This is the body of a tripod pipe vise for outdoor use, 3,000 a year. Datum: screw axis x = y = 0, table top z = 0, y rearward along the pipe.

- Two toothed jaws, 27 × 68 × 10 mm, form a 120° V with its root at z = 23. Each is centred 15.5 mm up the slope, on an M6 screw.
- Yoke forks with 16 mm slots at x = ±73, z = 51. The left hinges on an M10 bolt, 93.5° from upright out to the left, just past level, onto a stop; the right rests at z = 33.
- A hook pulls up at z = 10, x = 87 to 100.
- 34 mm leg tubes on M12 bolts at (±71, 39, −42) and (0, 178, −42), tops 28 mm higher. They fold vertical and stop at 26.5° (11.5° forward of sideways) and 33° rearward.
- Pipe rest at y = 203; hand bending of 13.8, 17.3 and 21.7 mm pipe.

Loads: hinge 5.4 kN, hook 4.6 kN, jaws 10 kN of clamping plus 1,000 N of pipe.

Jaw seats, hinge, catch, three sockets, rest and benders all have to keep their places, so one ductile iron sand casting carries them. It parts at the table's top, with 1° of draft or more, and is painted.

A 33 mm high bridge carries the V. It is cored out underneath, leaving 11 mm under the jaw seats for the M6 threads. The seats are milled 27.4 mm wide. Both lugs are milled to 15.5 mm for the 16 mm slots and drilled 10.2 mm. The bridge's right end is the catch, milled underneath at z = 10; its left shoulder stops the open yoke.

Each socket ends in a 90° V, which centres the spread leg and stops it. The cheeks run on as ribs under the 6 mm table.

The rest's horns stand on the middle saddle, whose groove takes 21.7 mm pipe. The two side saddles are turned 8°, so that the pipe being bent passes between the front legs. A lip under each slot catches the pipe.

The part in FreeCAD (millimetres):

```python
"""Base."""

import math
import FreeCAD as App
import Part
from FreeCAD import Vector

DRAFT, ROOT, EDGE = 1.5, 3, 3  # of the castings (EN-GJS-500-7): draft, fillet at the foot of a wall, round edge
TABLE_THICK = 6
WALL = 6
TABLE_PLAN, TABLE_CORNER = [(60, 20), (98, 45), (103, 118), (103, 196), (30, 222)], 12
SKIRT_EDGE = [(0, -20), (56, -20), (56, -46), (74, -34), (118, -31), (125, -21), (162, -21), (192, -11), (230, -11)]  # y, z
BRIDGE_HEIGHT, BRIDGE_END, BRIDGE_CORNER = 33, 87, 5
CATCH_TIP, CATCH_UNDER, CATCH_RAMP = 100, 10, 10
BRIDGE_PLAN = [(34, -35), (CATCH_TIP, -18), (CATCH_TIP, 17), (42, 22), (34, 35)]
HOLLOW_PLAN, HOLLOW_TOP, SEAT_THICK = [(33, -28), (80, -16), (80, 6), (48, 13)], 25, 11  # cored room under the bridge
HINGE_X, HINGE_Z, HINGE_HOLE = 73, 51, 10.2  # for an M10 bolt, in both lugs and forks: the yoke can be hung either way round
LUG_R, LUG_THICK, LUG_STOCK = 14, 15.5, 1.5
VEE_Z, VEE_SLOPE, VEE_DEPTH, SEAT_WIDTH = 23, 30, 5, 27.4
REST_Y, REST_WIDTH, REST_THICK, REST_HEIGHT = 203, 52, 20, 35
HANGER_X, HANGER_Y, HANGER_WIDTH = 91, 153, 12
BEAD_AT, BEAD_R, BEAD_DEPTH = (102, 119), 4, 32
MIDDLE_BENDER, SIDE_BENDER = (40, 65, VEE_Z + 0.5, 38, 62), (33, 35, 15, 50, 48)
MIDDLE_GROOVE, RIGHT_GROOVE, LEFT_GROOVE = 22, 18, 14.5  # for steel pipe 15A (21.7), 10A (17.3) and 8A (13.8)
SIDE_X, SIDE_Y, SIDE_TURN = 74, 173, 8  # turned so that the pipe passes between the front legs, under their sockets
SADDLE_RIM, LIP_THICK, LIP_NOTCH = 6, 8, 4  # the lip hangs under the table
SADDLE_UNDER, SADDLE_RECESS = (24, 32, 8), 5.5  # thins the side saddles from below
TUBE = 34
TUBE_ABOVE = 28
PIVOT_Z = -42
PIVOT_HOLE = 12.2
FRONT_PIVOT, FRONT_SPLAY, FRONT_HEADING = (71, 39), 26.5, 11.5
REAR_PIVOT, REAR_SPLAY = (0, 178), 33
SOCKET_WIDTH, SOCKET_GAP, SOCKET_BELOW, SOCKET_CORNER, SOCKET_DRAFT = 50, 36, 20, 15, 1
SOCKET_VEE, SOCKET_ROUND = 45, 12  # the spread leg lies in a V, which centres it
CHEEK_FOOT, CHEEK_TOP, CHEEK_ROUND = 14, 42, 16
RIB_DEPTH, FRONT_RIB, REAR_RIB = 21, 90, 107  # the cheeks run on as ribs under the table
LOWER_THICK = 10
LOWER_OUT = 15.5
JAW_SCREW = 6


def cos(degrees):
    return math.cos(math.radians(degrees))


def tan(degrees):
    return math.tan(math.radians(degrees))


X, Y, Z = Vector(1, 0, 0), Vector(0, 1, 0), Vector(0, 0, 1)


def location(x, y, z, axis=Z, angle=0):
    return App.Placement(Vector(x, y, z), App.Rotation(axis, angle))


LEFT_SOCKET = location(-FRONT_PIVOT[0], FRONT_PIVOT[1], 0, Z, 180 + FRONT_HEADING)
RIGHT_SOCKET = location(*FRONT_PIVOT, 0, Z, -FRONT_HEADING)
REAR_SOCKET = location(*REAR_PIVOT, 0, Z, 90)
SOCKETS = [LEFT_SOCKET, RIGHT_SOCKET, REAR_SOCKET]
BENDERS = [(location(0, REST_Y, 0), MIDDLE_GROOVE, *MIDDLE_BENDER),
           *[(location(side * SIDE_X, SIDE_Y, 0, Z, -side * SIDE_TURN), groove, *SIDE_BENDER) for side, groove in ((1, RIGHT_GROOVE), (-1, LEFT_GROOVE))]]
SEATS = [location(0, 0, 0, Z, turn) * location(0, 0, VEE_Z, Y, -VEE_SLOPE) * location(LOWER_OUT, 0, 0) for turn in (0, 180)]


def put(part, place):
    part = part.copy()
    part.Placement = place * part.Placement
    return part


def meet(a, b, c, d):
    """Where the line through a and b crosses the line through c and d."""
    (ax, ay), (bx, by), (cx, cy), (dx, dy) = a, b, c, d
    t = ((cx - ax) * (dy - cy) - (cy - ay) * (dx - cx)) / ((bx - ax) * (dy - cy) - (by - ay) * (dx - cx))
    return ax + t * (bx - ax), ay + t * (by - ay)


def outline(points, radius=0, mirrored=False, corners=None):
    """A polygon with round corners; mirrored: the points are its right half.
    Gives x, y and radius of each corner; corners tells which ones are round."""
    points = [*points, *[(-x, y) for x, y in reversed(points)] * mirrored]
    return [(x, y, radius if corners is None or corners(x, y) else 0) for x, y in points]


def bends(sketch):
    """Place and radius of each corner, and the directions into it and out of it."""
    places = [Vector(x, y, 0) for x, y, _ in sketch]
    result = []
    for n, here in enumerate(places):
        before = (here - places[n - 1]).normalize()
        after = (places[(n + 1) % len(places)] - here).normalize()
        result.append((here, sketch[n][2], before, after))
    return result


def inset(sketch, distance):
    """The outline, moved inward."""
    area = sum(sketch[n - 1][0] * sketch[n][1] - sketch[n][0] * sketch[n - 1][1] for n in range(len(sketch)))
    left = math.copysign(1, area)  # the inside lies to the left of a counterclockwise outline
    moved = []
    for here, radius, before, after in bends(sketch):
        corner = here + Z.cross(before + after) * (left * distance / (1 + before.dot(after)))
        if radius:
            radius -= math.copysign(distance, left * before.cross(after).z * distance) if distance > 0 \
                else -math.copysign(distance, left * before.cross(after).z)
        moved.append((corner.x, corner.y, radius))
    return moved


def wire(sketch, z=0):
    """The closed wire of an outline."""
    lift = Vector(0, 0, z)
    arcs = []
    for here, radius, before, after in bends(sketch):
        half = before.getAngle(after) / 2
        start = here - before * (radius * math.tan(half)) + lift
        middle = here + (after - before).normalize() * (radius * (1 / math.cos(half) - 1)) + lift
        end = here + after * (radius * math.tan(half)) + lift
        arcs.append((radius, start, middle, end))
    edges = []
    for n, (radius, start, middle, end) in enumerate(arcs):
        if radius:
            edges.append(Part.Arc(start, middle, end).toShape())
        edges.append(Part.LineSegment(end, arcs[(n + 1) % len(arcs)][1]).toShape())
    return Part.Wire(edges)


def oblong(width, length, radius=0):
    return outline([(width / 2, -length / 2), (width / 2, length / 2)], radius, mirrored=True)


def arch(width, bottom, top, radius):
    """A rectangle with round top corners."""
    return outline([(width / 2, bottom), (width / 2, top)], radius, mirrored=True, corners=lambda x, y: y == top)


def vee(z, radius=0):
    """The room over a V of the lower jaws' slope."""
    return outline([(0, z), (80, z + 80 * tan(VEE_SLOPE)), (-80, z + 80 * tan(VEE_SLOPE))], radius)


def across(sketch, depth):
    """A prism that reaches equally far to both sides of the XZ plane."""
    face = Part.Face(wire(sketch)).rotated(Vector(), X, 90)
    return face.translated(Vector(0, depth, 0)).extrude(Vector(0, -2 * depth, 0))


def highest(part):
    return max(part.Faces, key=lambda face: face.CenterOfMass.z)


def pad(sketch, height, edge=0, draft=DRAFT):
    """A cast pad that rises from its sketch with draft, and ends in a round edge."""
    part = Part.makeLoft([wire(sketch), wire(inset(sketch, height * tan(draft)), height)], True, True)
    return part.makeFillet(edge, highest(part).Edges) if edge else part


def recess(sketch, z, depth, edge=0, draft=DRAFT):
    """The same, sunk downward from z."""
    return pad(sketch, depth, edge, draft).mirror(Vector(0, 0, z / 2), Z)


def flare(width, length, radius, height, draft):
    """The room over an oblong, widening upward."""
    return pad(oblong(width, length, radius), height, draft=-draft)


def above(part):
    """What stands above z = 0."""
    return part.cut(Part.makeBox(600, 600, 300, Vector(-300, -300, -300)))


def footed(feature):
    """A cast feature with a fillet round its foot at z = 0."""
    body = Part.makeBox(400, 400, 2, Vector(-200, -200, -2)).fuse(feature)
    level = [face for face in body.Faces if abs(face.CenterOfMass.z) < 0.01]
    ground = max(level, key=lambda face: face.Area)
    outer = ground.OuterWire
    edges = [edge for inner in ground.Wires if not inner.isSame(outer) for edge in inner.Edges]
    return above(body.makeFillet(ROOT, edges))


def socket(splay, reach):
    """A leg's socket, and the room in it."""
    def seat(z):  # the point of the V in which the spread leg lies
        return TUBE / 2 * math.hypot(1 / cos(splay), tan(SOCKET_VEE)) + (PIVOT_Z - z) * tan(splay)

    def wall(z):  # the same, where it stops the folded leg
        return (TUBE / 2 + (PIVOT_Z + TUBE_ABOVE - z) * lean) / cos(SOCKET_VEE)

    bottom, lean = PIVOT_Z - SOCKET_BELOW, tan(SOCKET_DRAFT)
    knee = PIVOT_Z + (seat(PIVOT_Z) - wall(PIVOT_Z)) / (tan(splay) - lean / cos(SOCKET_VEE))
    out = seat(bottom) - SOCKET_ROUND * (1 / cos(SOCKET_VEE) - 1) + WALL

    cheek = outline(
        [(-reach, 0), (-reach, -RIB_DEPTH), (-CHEEK_TOP, -RIB_DEPTH), (-CHEEK_FOOT, bottom), (out + 1, bottom), (out + 1, 0)],
        CHEEK_ROUND, corners=lambda x, y: -CHEEK_TOP - 1 < x < 0)
    body = (
        recess(arch(SOCKET_WIDTH, -reach, out, SOCKET_CORNER), 0, 1 - bottom, draft=SOCKET_DRAFT)
        .rotated(Vector(), Z, -90)
        .common(across(cheek, SOCKET_WIDTH))
    )

    sections = []
    for z, x in ((-TABLE_THICK, wall(-TABLE_THICK)), (knee, wall(knee)), (bottom - 1, seat(bottom - 1))):
        wider = -(z + TABLE_THICK) * lean
        back, side = WALL - reach - wider, SOCKET_GAP / 2 + wider
        section = outline(
            [(back, -side), (x - side * tan(SOCKET_VEE), -side), (x, 0), (x - side * tan(SOCKET_VEE), side), (back, side)],
            SOCKET_ROUND, corners=lambda u, v: u > back)
        sections.append(wire(section, z))
    room = Part.makeLoft(sections, True, True)
    return body, room.makeFillet(ROOT, highest(room).Edges)


def saddle(groove, width, radius, crest):
    """A round groove over an arc, between two rims."""
    top, edge = crest + SADDLE_RIM, 1.5
    sides = outline([(width / 2, -1), (width / 2 - 2, top)], edge, mirrored=True, corners=lambda x, y: y == top)
    *edges, rim = sorted(wire(sides).Edges, key=lambda e: e.CenterOfMass.y)

    # the round edge between rim and groove
    centre = Vector(0, crest + groove / 2, 0)
    y = top - edge
    lip = Vector(math.sqrt((groove / 2 + edge) ** 2 - (centre.y - y) ** 2), y, 0)
    inward = (centre - lip).normalize()
    right = [Vector(abs(rim.Vertexes[0].X), top, 0), lip + Y * edge, lip + (Y + inward).normalize() * edge, lip + inward * edge]
    left = [Vector(-point.x, point.y, 0) for point in right]
    for a, b, c, d in (right, left):
        edges += [Part.LineSegment(a, b).toShape(), Part.Arc(b, c, d).toShape()]
    edges.append(Part.Arc(right[3], Vector(0, crest, 0), left[3]).toShape())

    profile = Part.Face(Part.Wire(Part.sortEdges(edges)[0])).rotated(Vector(), X, 90)
    axis = Vector(0, 0, crest - radius)
    ring = profile.revolve(axis, X, 360).rotated(axis, X, 180)  # its seam lies below the table
    return footed(above(ring))


def collar(width, lip, end, depth):  # round a bender's slot, under the table; its deep front end is the lip
    fall = (depth - WALL) / (end - lip)
    side = outline([(lip - 20, -1), (end + 10, -1), (end + 10, WALL - 10 * fall), (lip - 20, depth + 20 * fall)])
    part = (
        pad(outline([(width / 2, lip - LIP_THICK), (width / 2, end)], WALL, mirrored=True), 2 * depth)
        .common(across(side, 50).rotated(Vector(), Z, 90))
    )
    part = part.makeFillet(2, highest(part).Edges)
    return footed(part).mirror(Vector(0, 0, -TABLE_THICK / 2), Z)


def bender(groove, width, radius, crest, slope, lever):
    """The pipe is pushed down through the slot, catches in the notch of the lip, and is levered over the saddle.
    Gives the saddle, the lip and the room for the pipe; origin under the saddle's crest."""
    pipe = location(0, 0, crest - radius, X, slope) * location(0, -lever, radius + groove / 2)
    lip = pipe.multVec(Vector(0, 0, groove / 2))
    end, depth = 1.5 - math.sqrt(crest * (2 * radius - crest)), LIP_NOTCH - lip.z
    slot = (groove + 2, end - lip.y, groove / 2)
    room = (
        flare(*slot, crest + SADDLE_RIM, 3)
        .fuse(flare(*slot, depth + 1, DRAFT).mirror(Vector(), Z))
        .translated(Vector(0, (lip.y + end) / 2, 0))
        .fuse(put(Part.makeCylinder(groove / 2, 4 * LIP_THICK, Vector(0, -2 * LIP_THICK, 0), Y), pipe))
    )
    return saddle(groove, width, radius, crest), collar(width, lip.y, end + WALL, depth - TABLE_THICK), room


def pipe_rest():
    """Two horns on the crest of the middle saddle, whose groove is the root of their V; it lies in line with the jaws."""
    run = (REST_HEIGHT - VEE_Z) / tan(VEE_SLOPE)
    horns = [  # x, z, radius
        (40, -REST_HEIGHT, 0), (40, REST_HEIGHT, 0), (run, REST_HEIGHT, 3), (0, VEE_Z, 4),
        (-run, REST_HEIGHT, 3), (-40, REST_HEIGHT, 0), (-40, -REST_HEIGHT, 0)]
    part = pad(oblong(REST_WIDTH, REST_THICK, 5), REST_HEIGHT + 5, draft=2).common(across(horns, REST_THICK))
    part = part.makeFillet(1.5, [e for e in part.Edges if e.BoundBox.ZMin > VEE_Z - 1 and e.BoundBox.YLength < 15])
    half, root = (MIDDLE_GROOVE - 1) / 2, VEE_Z - ROOT
    groove = outline([(half, root), (half + REST_HEIGHT * tan(3), root + REST_HEIGHT)], mirrored=True)
    return footed(part.cut(across(groove, REST_THICK)))


def lug():
    """As cast, with stock on both sides; its round edges lead the fork in."""
    rise = HINGE_Z - BRIDGE_HEIGHT
    side, shoulder = LUG_R * cos(2), rise + LUG_R * cos(88)
    foot, sole = side + (rise + 2) * cos(88), shoulder - (rise + 2) * cos(2)
    right, left = Vector(side, LUG_THICK, shoulder), Vector(-side, LUG_THICK, shoulder)
    arc = Part.Arc(right, Vector(0, LUG_THICK, rise + LUG_R), left).toShape()
    legs = Part.makePolygon([left, Vector(-foot, LUG_THICK, sole), Vector(foot, LUG_THICK, sole), right])
    part = (
        Part.Face(Part.Wire([arc, *legs.Edges]))
        .extrude(Vector(0, -2 * LUG_THICK, 0))
        .common(pad(oblong(50, LUG_THICK + 2 * LUG_STOCK + 1), rise + LUG_R + 3).translated(Vector(0, 0, -2)))
    )
    return footed(part.makeFillet(4, [e for e in part.Edges if abs(e.CenterOfMass.y) > 5 and e.CenterOfMass.z > 1]))


def bridge():
    """Carries the jaws and the lugs. Its right end is the catch, and its left shoulder stops the open yoke."""
    plan, ramp = outline(BRIDGE_PLAN, BRIDGE_CORNER, mirrored=True), CATCH_TIP - CATCH_RAMP
    block = pad(plan, BRIDGE_HEIGHT, EDGE)
    behind = pad(oblong(2 * BRIDGE_END + 4, 40), BRIDGE_HEIGHT + 1).translated(Vector(0, 30, 0))  # only here it has a foot
    foot = footed(block).common(behind)
    slope = outline([(ramp - 1, BRIDGE_HEIGHT + 1), (CATCH_TIP + 5, BRIDGE_HEIGHT - CATCH_RAMP - 5), (CATCH_TIP + 5, BRIDGE_HEIGHT + 1)])
    end = BRIDGE_END - 0.5
    front, back = [meet(*BRIDGE_PLAN[n:n + 2], (end, 0), (end, 1)) for n in (0, 2)]
    under = outline([BRIDGE_PLAN[0], front, back, *BRIDGE_PLAN[3:]], BRIDGE_CORNER, mirrored=True,
                    corners=lambda x, y: abs(x) < BRIDGE_END - 1)
    return (
        block.cut(behind).fuse(foot)
        .cut(across(vee(VEE_Z - VEE_DEPTH, ROOT), 50))
        .fuse(lug().translated(Vector(HINGE_X, 0, BRIDGE_HEIGHT)))
        .cut(across(slope, 50))
        .fuse(recess(under, 0, TABLE_THICK + 1, 2))
    )


def hollow():
    part = (
        pad(outline(HOLLOW_PLAN, 6, mirrored=True), HOLLOW_TOP + 10)
        .translated(Vector(0, 0, -10))
        .cut(across(vee(VEE_Z - (LOWER_THICK + SEAT_THICK) / cos(VEE_SLOPE), 10), 50))
    )
    return part.makeFillet(ROOT, [e for e in part.Edges if e.BoundBox.ZMin > -9 and e.BoundBox.YLength < 36])


def pocket(plan):  # under the table, between skirt and sockets
    depth = 50
    cheeks = SOCKET_WIDTH - 2 * (TABLE_THICK + depth) * tan(SOCKET_DRAFT)
    a, b, c, d = [(x, y) for x, y, _ in inset(plan, WALL)[1:5]]
    cheek = [(point.x, point.y) for point in (RIGHT_SOCKET.multVec(Vector(x, cheeks / 2, 0)) for x in (0, 100))]
    sketch = outline(
        [(cheeks / 2, REST_Y), meet(*cheek, (cheeks / 2, 0), (cheeks / 2, 100)), meet(*cheek, a, b),
         b, c, meet(c, d, (0, REST_Y), (100, REST_Y))],
        6)
    return pad(sketch, depth, ROOT, SOCKET_DRAFT).translated(Vector(0, 0, -TABLE_THICK - depth))


def base_casting():
    """The right half is drawn and mirrored; the benders follow."""
    (front, front_room), (rear, rear_room) = socket(FRONT_SPLAY, FRONT_RIB), socket(REAR_SPLAY, REAR_RIB)
    plan = outline(TABLE_PLAN, TABLE_CORNER, mirrored=True)
    skirt = outline([(0, 10), *SKIRT_EDGE, (230, 10)], 4)
    base = recess(plan, 0, 50).common(across(skirt, 120).rotated(Vector(), Z, 90))
    for length, thick in ((460, 2 * TABLE_THICK), (70, TABLE_THICK)):  # no skirt where the ribs run, or in front
        base = base.cut(pad(oblong(170, length), 40).translated(Vector(0, 0, -40 - thick)))
    for part in (put(front, RIGHT_SOCKET), put(rear, REAR_SOCKET), bridge()):
        base = base.fuse(part)
    for room in (put(front_room, RIGHT_SOCKET), put(rear_room, REAR_SOCKET), hollow(), pocket(plan)):
        base = base.cut(room)
    base = base.cut(pad(oblong(30, HANGER_WIDTH + 2, 5), 30, draft=2).translated(Vector(HANGER_X + 15, HANGER_Y, -30)))
    bead = Part.makeCone(BEAD_R, BEAD_R - BEAD_DEPTH * tan(DRAFT), BEAD_DEPTH)
    base = base.fuse(bead.rotated(Vector(), Y, 180).translated(Vector(*BEAD_AT, 0)))
    base = base.common(Part.makeBox(200, 500, 300, Vector(0, -250, -150)))
    base = base.fuse(base.mirror(Vector(), X))
    for place, *sizes in BENDERS:
        top, lip, room = [put(part, place) for part in bender(*sizes)]
        base = base.fuse(top.common(pad(plan, REST_HEIGHT))).fuse(lip).cut(room)
    under = pad(oblong(*SADDLE_UNDER), SADDLE_RECESS, ROOT, draft=5).translated(Vector(0, 0, -TABLE_THICK))
    for place, *_ in BENDERS[1:]:
        base = base.cut(put(under, place))
    return base.fuse(pipe_rest().translated(Vector(0, REST_Y, 0)))


base = base_casting()

seat = (
    Part.makeBox(SEAT_WIDTH, 100, 30, Vector(-SEAT_WIDTH / 2, -50, -LOWER_THICK))
    .fuse(Part.makeCylinder(JAW_SCREW / 2, SEAT_THICK + 2, Vector(0, 0, -LOWER_THICK - SEAT_THICK - 2)))
)
for place in SEATS:
    base = base.cut(put(seat, place))

for side in (-1, 1):
    for y in (-(LUG_THICK + 10) / 2, (LUG_THICK + 10) / 2):
        base = base.cut(Part.makeBox(40, 10, 40, Vector(side * HINGE_X - 20, y - 5, BRIDGE_HEIGHT)))
    base = base.cut(Part.makeBox(20, 60, CATCH_UNDER, Vector(side * (BRIDGE_END + 10) - 10, -30, 0)))
    base = base.cut(Part.makeCylinder(HINGE_HOLE / 2, 30, Vector(side * HINGE_X, -15, HINGE_Z), Y))

pivot = Part.makeCylinder(PIVOT_HOLE / 2, SOCKET_WIDTH + 2, Vector(0, -SOCKET_WIDTH / 2 - 1, PIVOT_Z), Y)
for place in SOCKETS:
    base = base.cut(put(pivot, place))

result = base.removeSplitter()
Part.show(result)
```
